Front end of a stepper motor with a lead screw; 5,000 a year. Distances run rearward from the mounting face.

- Machine: NEMA 23, with a 38.1 mm pilot 1.6 mm forward and four 5 mm holes on a 47.14 mm square. M5 heads or nuts need room behind them.
- Bearing 12 × 28 × 8 mm, from 4 to 12 mm. A ring threaded M30 × 1, 5.6 mm long, holds it from the front, flush with the pilot.
- Thrust 265 N both ways, 325 N in a jam.
- Stator: 56.4 mm square, starts at 11 mm, bore 34 mm. It must run true to the bearing, as the rotor's air gap is 0.1 mm.
- Rotor: 33.8 mm across, starts at 14.5 mm.
- Winding insulator: an octagonal ring that stands up to 7.5 mm forward of the stator, its flats 18.4 and 24.5 mm from the axis.
- Four M3 tie screws a quarter turn apart, the first at x = 24 and y = 16 mm, seen from behind. Heads 5.6 × 2.4 mm stay below the mounting face.

The 0.1 mm air gap rules this part. A register of 33.97 mm enters the stator's bore by 2.5 mm, and is turned in the same chucking as the 28 mm bearing seat, which a hooked tool reaches from behind, so no rechucking comes off the gap. It ends 1 mm short of the rotor.

Mounting face, pilot and thread are turned too. Most of the rest can stay as cast, so at this volume it is die-cast in A380 with 1.2° of draft outside. A ring-shaped room 7.8 mm deep clears the insulator and leaves a 3.2 mm floor.

Rearward thrust goes into a ledge behind the bearing, 2 mm wide and 1.5 mm thick: 325 N on the 137 mm² inside the bearing's chamfer is 2.4 MPa. An undercut between thread and seat lets the threading tool run out.

Behind the 5 mm flange the corners are relieved, which leaves 4.5 mm round each mounting hole's axis. The tie screws' heads sit in notches 2.6 mm deep, 0.2 mm below the face. The notches break through the flange's edge.

The model, in CadQuery:

```python
"""Front cap."""

import math
import cadquery as cq

FRAME = 56.4
FLANGE_T, FLANGE_R = 5, 2.5
MOUNT_SQUARE, MOUNT_D = 47.14, 5  # NEMA 23 holes
PILOT_D, PILOT_H = 38.1, 1.6  # NEMA 23 pilot
RELIEF, RELIEF_R, RELIEF_EDGE_R = 19, 4.5, 1.5  # corners relieved for the mounting screws
CAP_L = 11
CAP_DRAFT, CORE_DRAFT, CAST_R = 1.2, 3, 0.5
TIE_X = 24
TIE_Y = 16
TIE_NOTCH_W, TIE_NOTCH_H = 7.4, 2.6
M3_CLEAR = 3.4
LEAD_IN = 0.4
CAP_ROOM = 25
FRONT_ROOM_H = 7.8
CAP_ROOM_R = 3
HUB_D, HUB_STEP = 34.8, 0.3
REGISTER_H, REGISTER_PLAY = 2.5, 0.03
FRONT_LIP_D = 24
POLES = 8
BORE = 34
FRONT_BEARING = dict(bore=12, ring=17.1, outside=28, width=8)  # 6001-2Z, takes the thrust both ways
FRONT_BEARING_AT = 4
SHOULDER_AT = FRONT_BEARING_AT + FRONT_BEARING["width"]
RETAINER_D = 30
UNDERCUT_W, UNDERCUT_AT = 1.6, 2.9


def tan(degrees):
    return math.tan(math.radians(degrees))


def turned(x, y, degrees):
    c, s = math.cos(math.radians(degrees)), math.sin(math.radians(degrees))
    return x * c - y * s, x * s + y * c


TIE_HOLES = [turned(TIE_X, TIE_Y, 90 * k) for k in range(4)]
MOUNT_HOLES = [turned(MOUNT_SQUARE / 2, MOUNT_SQUARE / 2, 90 * k) for k in range(4)]


def body_outline():
    """The motor's section behind the flange."""
    inner = RELIEF + 0.1
    return (
        cq.Sketch()
        .rect(FRAME, FRAME)
        .rarray(FRAME, FRAME, 2, 2)
        .rect(FRAME - 2 * RELIEF, FRAME - 2 * RELIEF, mode="s")
        .reset()
        .vertices(">X or <X or >Y or <Y")
        .fillet(RELIEF_EDGE_R)
        .reset()
        .vertices(cq.selectors.BoxSelector((-inner, -inner, -1), (inner, inner, 1)))
        .fillet(RELIEF_R)
        .reset()
    )


def octagon(flat, corner_r):
    corner = flat / math.cos(math.pi / POLES)
    return cq.Sketch().regularPolygon(corner, POLES, 180 / POLES).vertices().fillet(corner_r).reset()


def square(width, corner_r):
    return cq.Sketch().rect(width, width).vertices().fillet(corner_r).reset()


def revolved(*points):
    """Radius and height of each corner of a turned piece."""
    return cq.Workplane("XZ").polyline(points).close().revolve(360, (0, 0, 0), (0, 1, 0))


def cap_room(face_z, depth):
    """The ring-shaped room for the coil ends, cored from the cap's inner face."""
    hub = revolved(
        (0, face_z),
        (HUB_D / 2, face_z),
        (HUB_D / 2 + depth * tan(CORE_DRAFT), face_z - depth),
        (0, face_z - depth),
    )
    return (
        cq.Workplane("YX", origin=(0, 0, face_z))
        .placeSketch(octagon(CAP_ROOM, CAP_ROOM_R))
        .extrude(depth, taper=CORE_DRAFT)
        .cut(hub)
        .faces("<Z")
        .edges()
        .fillet(1)
    )


def register(face_z):
    """The end of a cap's hub, which centres in the stator's bore."""
    r, end, step = (BORE - REGISTER_PLAY) / 2, face_z + REGISTER_H, face_z - HUB_STEP
    return revolved((0, step), (r, step), (r, end - LEAD_IN), (r - LEAD_IN, end), (0, end))


def tie_notches():
    """Seats of the tie screws' heads, which break through the flange's edge."""
    height, width = TIE_NOTCH_H + 1, TIE_NOTCH_W - 0.4
    spread = 2 * height * tan(4)
    notch = (
        cq.Workplane("XY", origin=(0, 0, -1))
        .center(TIE_X + TIE_NOTCH_W / 2, TIE_Y)
        .slot2D(TIE_NOTCH_W + width + spread, width + spread)
        .extrude(height, taper=4)
        .faces(">Z")
        .edges()
        .fillet(CAST_R)
    )
    seats = notch
    for k in range(1, 4):
        seats = seats.union(notch.rotate((0, 0, 0), (0, 0, 1), 90 * k))
    return seats


def front_bore():
    """Radius and height along the front cap's bore: retainer thread, undercut, bearing seat and lip."""
    thread, seat, lip, end = RETAINER_D / 2, FRONT_BEARING["outside"] / 2, FRONT_LIP_D / 2, CAP_L + REGISTER_H
    step = UNDERCUT_AT + UNDERCUT_W
    return [(thread + 0.3, -PILOT_H), (thread, 0.3 - PILOT_H), (thread, UNDERCUT_AT), (thread + 0.1, UNDERCUT_AT), (thread + 0.1, step),
            (seat + LEAD_IN, step), (seat, step + LEAD_IN), (seat, SHOULDER_AT), (lip, SHOULDER_AT), (lip, end)]


def front_cap_skin():
    flange = cq.Workplane("XY").placeSketch(square(FRAME, FLANGE_R)).extrude(FLANGE_T, taper=CAP_DRAFT)
    body = cq.Workplane("XY").placeSketch(body_outline()).extrude(CAP_L, taper=CAP_DRAFT)
    return flange.union(body)


pilot = cq.Workplane("XY").circle(PILOT_D / 2).extrude(-PILOT_H).faces("<Z").edges().chamfer(LEAD_IN)
hub_step = cq.Workplane("XY", origin=(0, 0, CAP_L)).circle(HUB_D / 2 + 1).extrude(-HUB_STEP)

cap = (
    front_cap_skin()
    .union(pilot)
    .cut(cap_room(CAP_L, FRONT_ROOM_H))
    .cut(hub_step)
    .union(register(CAP_L))
    .cut(revolved((0, -PILOT_H), *front_bore(), (0, CAP_L + REGISTER_H)))
    .cut(tie_notches())
)
tie_holes = cq.Workplane("XY").pushPoints(TIE_HOLES).circle(M3_CLEAR / 2).extrude(CAP_L)
mount_holes = cq.Workplane("XY").pushPoints(MOUNT_HOLES).circle(MOUNT_D / 2).extrude(FLANGE_T)

result = cap.cut(tie_holes).cut(mount_holes)
```
